The first wrist drive of a small robot needs a housing at the end of the forearm. Count z along the drive's axis from its output face; x points back to the forearm.

The drive slides in from z = 0. It is Ø73.96 up to z = 44.5, where it is held, and Ø57 beyond. Its end face takes eight M3 screws on Ø64 at 13° and every 45° on, and has a Ø3 dowel at 131.5°. A sealing sleeve, Ø75.95 × 5, sits from z = 0.7. The next link turns below z = 0. At z = 99.5 comes a Ø80 cap; its brim and gasket, up to Ø77.4, go 2.5 deep, with four M2.5 on Ø72 at 45°.

The forearm's Ø79.6 face stands at x = 48, z = 54. It has a Ø37.96 spigot, 3 mm high, a slip hole for a Ø3 dowel on Ø64, 22.5° from +z toward −y, and four M5 threads on Ø50, at 45° to z, that slant 30° toward the barrel's open ends. A Ø3.6 cable comes out of the spigot and runs through the neck and up beside the drive to its cap end.

The drive peaks at 35 N m. No screws may show at the forearm. Dust, spray; 1,000 a year.

With no screws allowed outside, the forearm must be fastened through the empty barrel before the drive goes in. The four M5 clearance holes follow the 30° slant, and Ø10 spot faces inside the neck seat their heads. A driver reaches two from each open end.

The neck is hollow behind an 8 mm flange with a smaller opening, so I cast A356 round a sand core. The three ends are then milled and the outside painted. A 5 mm blend joins barrel and neck.

Inside, a 6 mm ledge at z = 44.5 holds the drive, and its Ø58 throat clears the Ø57 body. Its eight holes have spot faces on the cap side. The Ø74 bore leaves 3 mm of wall, and the sleeve's Ø76 seat leaves 2 mm at the mouth.

A Ø38 bore in the neck centres the forearm's spigot. At the other end a Ø77.6 recess, 2.5 mm deep, takes the cap's brim and gasket.

The part in FreeCAD (millimetres):

```python
"""Forearm housing."""

import math
import FreeCAD as App
import Part
from FreeCAD import Vector

POSE = {1: 0, 2: 50, 3: -109, 4: 19.5, 5: -90, 6: 0}
LEAD = 0.4  # lead-in chamfer
PITCH = {2: 0.4, 2.5: 0.45, 3: 0.5, 4: 0.7, 5: 0.8, 6: 1}
CLEAR = {2: 2.4, 2.5: 2.9, 3: 3.4, 4: 4.5, 5: 5.5, 6: 6.6}
DOWEL_D = 3
DOWEL_SLIP = 3.03
DOWEL_DEEP = 5
SEAM, BLEND, NECK_STEP = 0.5, 5, 0.2  # gap at a turning seam; radius at the neck's root; neck under barrel
MARK_D, MARK_DEEP, MARK_LONG = 1.5, 0.5, 3  # zero marks
WALL, CAP_WALL, CORE_R, STOCK = 5, 3.5, 1.6, 1.5  # cast walls, their inside corners, and machining stock in cored bores
SOCKET_T = 8
LEDGE_T, LEDGE_SKIN, SPOT_D = 5, 1, 6.6  # ledge that carries a joint's stack
NECK_BORE_DEEP = SOCKET_T + 2  # a neck's bore takes the cast fillets off the ledge's web
LINK_SCREW, SLANT, SLANT_SEAT, SLANT_SPOT = 5, 30, 6.6, 10  # four screws a link seam; in a neck they lean toward the barrel's open ends
WRIST_CLOCK = -POSE[4]  # the drive sits turned by this angle about z
QUARTERS = range(45, 360, 90)
CAP_SCREW_IN = 4
BRIM_T = 1.5
RING_THREAD = 5
RIM = 1.2
GASKET_SET = 1
RECESS = BRIM_T + GASKET_SET
LUG_R, LUG_H = 4.5, 9.5
SLEEVE_STEP, SLEEVE_T, SLEEVE_H = 0.1, 0.9, 5  # hard anodised wear sleeve under the seam ring's lip
PLATE_RIM = 4.5
CARRIER_FLANGE = 12.5

# Heights run along the axis from the output face toward the cap; the neck points along +x.
housing_d = 80
length = 99.5
neck_z = 54
neck_x = 48
pilot = 38
link_circle = 50
screws = 8
circle = 64
ledge_turn = 32.5
stack_dowel_angle = 151
seam_groove = 1.2
gear_top = 27.5
carrier_d = 57

housing_r = housing_d / 2
neck_r = housing_r - NECK_STEP
bore, ledge_bore = housing_d - 6, carrier_d + 1
sleeve_bore = bore + 2 * SLEEVE_STEP
sleeve_d, sleeve_z = sleeve_bore + 2 * SLEEVE_T, seam_groove - 0.5
step = 360 / screws
ledge_angles = [ledge_turn + k * step for k in range(screws)]
dowel_angle = step / 2
cap_circle = housing_d - 2 * CAP_SCREW_IN
plate_top = gear_top + PLATE_RIM
ledge = plate_top + CARRIER_FLANGE
ledge_top = ledge + LEDGE_T + LEDGE_SKIN
neck = App.Placement(Vector(neck_x, 0, neck_z),
                     App.Rotation(Vector(0, 0, 1), Vector(0, -1, 0), Vector(1, 0, 0), "ZXY"))
HERE = App.Placement()


def pos(x, y, z):
    return App.Placement(Vector(x, y, z), App.Rotation())


def turn(angle, axis=Vector(0, 0, 1)):
    return App.Placement(Vector(0, 0, 0), App.Rotation(axis, angle))


def polar(r, angle):
    return r * math.cos(math.radians(angle)), r * math.sin(math.radians(angle))


def around(circle, angles, z=0, on=HERE):
    """Places on a circle of that diameter."""
    return [on * pos(*polar(circle / 2, a), z) for a in angles]


def chamfered(profile):
    """Corners (diameter, z) or (diameter, z, chamfer) as plain points in the XZ plane."""
    corners, points = [Vector(p[0] / 2, 0, p[1]) for p in profile], []
    for k, (p, c) in enumerate(zip(profile, corners)):
        beside = corners[k - 1], corners[(k + 1) % len(corners)]
        points += [c + (n - c).normalize() * p[2] for n in beside] if len(p) > 2 else [c]
    return points


def turned(profile, on=HERE):
    """Revolves a closed profile about z."""
    points = chamfered(profile)
    section = Part.Face(Part.makePolygon(points + points[:1]))
    return section.revolve(Vector(0, 0, 0), Vector(0, 0, 1), 360).transformed(on.toMatrix())


def holes(places, d, depth):
    """Plain holes from each place along its z; a negative depth goes down."""
    return [Part.makeCylinder(d / 2, abs(depth)).transformed((p * pos(0, 0, min(depth, 0))).toMatrix()) for p in places]


def countersinks(places, d):
    return [Part.makeCone(d / 2, 0, d / 2).transformed(p.toMatrix()) for p in places]


def tap_drill_depth(d, depth):
    return abs(depth) + 1.6 * PITCH[d]


def blind_threads(places, d, depth):
    return holes(places, d, depth) + holes(places, d - PITCH[d], math.copysign(tap_drill_depth(d, depth), depth))


def face_off(on, r, way, marks=()):
    """Machines a shell's end: all beyond the face goes (way: that side of z), the edge is broken and zero marks are cut."""
    start = turn(marks[0]) if marks else HERE
    end = turned([(0, 0), (2 * (r - LEAD), 0), (2 * (r + 1), -way * (1 + LEAD)), (2 * (r + 1), way * 12), (0, way * 12)], on * start)
    return [end] + holes(around(2 * (r - MARK_DEEP) + MARK_D, marks, 0, on), MARK_D, -way * MARK_LONG)


def pilot_bore(on, depth):
    return [turned([(0, 0), (pilot + 2 * LEAD, 0), (pilot, -LEAD), (pilot, -depth), (0, -depth)], on)]


def dowel_hole(on, d, depth):
    return reamed(around(circle, [dowel_angle], 0, on), d, depth)


def reamed(places, d, depth):
    return holes(places, d, depth) + holes(places, round(d) - 0.2, depth + math.copysign(0.6, depth))


def slanted(on):
    """Where a neck's link screws cross its face; z runs along each screw into the tube."""
    return [p * turn(math.copysign(SLANT, -polar(1, a)[0]), Vector(0, 1, 0))
            for p, a in zip(around(link_circle, QUARTERS, 0, on), QUARTERS)]


def tee_skin(reach, more):
    """Barrel and neck blended into one body, each end longer by more."""
    barrel = Part.makeCylinder(housing_r, length + 2 * more).transformed((pos(0, 0, -more) * turn(180)).toMatrix())
    branch = Part.makeCylinder(neck_r, reach + more).transformed((neck * pos(0, 0, -neck_x)).toMatrix())
    skin = barrel.fuse(branch).removeSplitter()
    return skin.makeFillet(BLEND, [e for e in skin.Edges if not isinstance(e.Curve, (Part.Line, Part.Circle))])


def tee_room(way_d, out_x, more):
    """The cored hollow of a T housing; it runs out through the barrel's ends and the neck's flange."""
    low, high, web_end = ledge - LEDGE_SKIN, ledge_top, neck_x - SOCKET_T
    mouth, throat, top = bore - 2 * STOCK, ledge_bore - 2 * STOCK, housing_d - 2 * CAP_WALL
    core_r = housing_r - WALL

    # the ledge runs on into the neck as a web
    halves = []
    for z, side in ((low, -1), (high, 1)):
        y = math.sqrt(core_r ** 2 - (z - neck_z) ** 2)
        a, b = Vector(0, -y, z), Vector(0, y, z)
        outline = Part.Wire([Part.Arc(a, Vector(0, 0, neck_z + side * core_r), b).toShape(),
                             Part.LineSegment(b, a).toShape()])
        half = Part.Face(outline).extrude(Vector(web_end, 0, 0))
        half = half.makeFillet(CORE_R + 0.5, [e for e in half.Edges if abs(e.CenterOfMass.x - web_end / 2) < 0.01])
        half = half.makeFillet(CORE_R, [e for e in half.Edges if e.CenterOfMass.x > web_end - 0.01])
        halves.append(half)

    barrel = turned([(0, -more), (mouth, -more), (mouth, low), (throat, low), (throat, high), (top, high, 1),
                     (top, length + more), (0, length + more)], turn(180))

    # lugs for the cap's screws
    p1, p2 = Vector(0, LUG_R, 0), Vector(0, -LUG_R, 0)
    p3, p4 = Vector(2 * LUG_R, -LUG_R, 0), Vector(2 * LUG_R, LUG_R, 0)
    outline = Part.Wire([Part.Arc(p1, Vector(-LUG_R, 0, 0), p2).toShape(), Part.LineSegment(p2, p3).toShape(),
                         Part.LineSegment(p3, p4).toShape(), Part.LineSegment(p4, p1).toShape()])
    lug = Part.Face(outline).extrude(Vector(0, 0, LUG_H + 1))
    for a in QUARTERS:
        place = turn(a) * pos(cap_circle / 2, 0, length - LUG_H)
        barrel = barrel.cut(lug.transformed(place.toMatrix()))

    way = Part.makeCylinder(way_d / 2, out_x + more - web_end, Vector(web_end, 0, neck_z), Vector(1, 0, 0))
    room = barrel
    for piece in halves + [way]:
        room = room.fuse(piece)
    return room


def housing_room(more):
    return tee_room(pilot - 2 * STOCK, neck_x, more)


def barrel_seats(clock=0):
    """What is machined in the barrel of every housing."""
    module, sleeve_top = turn(clock), sleeve_z + SLEEVE_H
    cuts = face_off(pos(0, 0, SEAM), housing_r, -1, marks=(0, 180))
    cuts += face_off(pos(0, 0, length), housing_r, 1)
    cuts.append(turned([(0, SEAM), (sleeve_d + 2 * LEAD, SEAM), (sleeve_d, SEAM + LEAD), (sleeve_d, sleeve_top),
                        (bore, sleeve_top, LEAD), (bore, ledge), (ledge_bore, ledge, LEAD),
                        (ledge_bore, ledge + 2 * LEDGE_T), (0, ledge + 2 * LEDGE_T)], turn(180)))
    cuts += holes(around(circle, ledge_angles, ledge, module), CLEAR[3], LEDGE_T)
    cuts += holes(around(circle, ledge_angles, ledge + LEDGE_T, module), SPOT_D, 2 * LEDGE_SKIN)
    dowel = around(circle, [stack_dowel_angle], ledge, module)
    cuts += holes(dowel, DOWEL_SLIP, LEDGE_T + 2 * LEDGE_SKIN)
    cuts += countersinks(dowel, DOWEL_D + 2 * LEAD)
    cuts += holes([pos(0, 0, length)], housing_d - 2 * RIM, -RECESS)
    cuts += blind_threads(around(cap_circle, QUARTERS, length - RECESS), 2.5, -RING_THREAD)
    return cuts


clock = WRIST_CLOCK

part = tee_skin(neck_x, 1).cut(housing_room(2))
cuts = barrel_seats(clock)
cuts += face_off(neck, neck_r, 1, marks=(90, 270))
cuts += pilot_bore(neck, NECK_BORE_DEEP)
cuts += holes([p * pos(0, 0, -SLANT_SEAT) for p in slanted(neck)], SLANT_SPOT, -housing_r)
cuts += holes([p * pos(0, 0, 2) for p in slanted(neck)], CLEAR[LINK_SCREW], -SLANT_SEAT - 3)
cuts += dowel_hole(neck, DOWEL_D, -DOWEL_DEEP)
for tool in cuts:
    part = part.cut(tool)

result = part.removeSplitter()
Part.show(result)
```
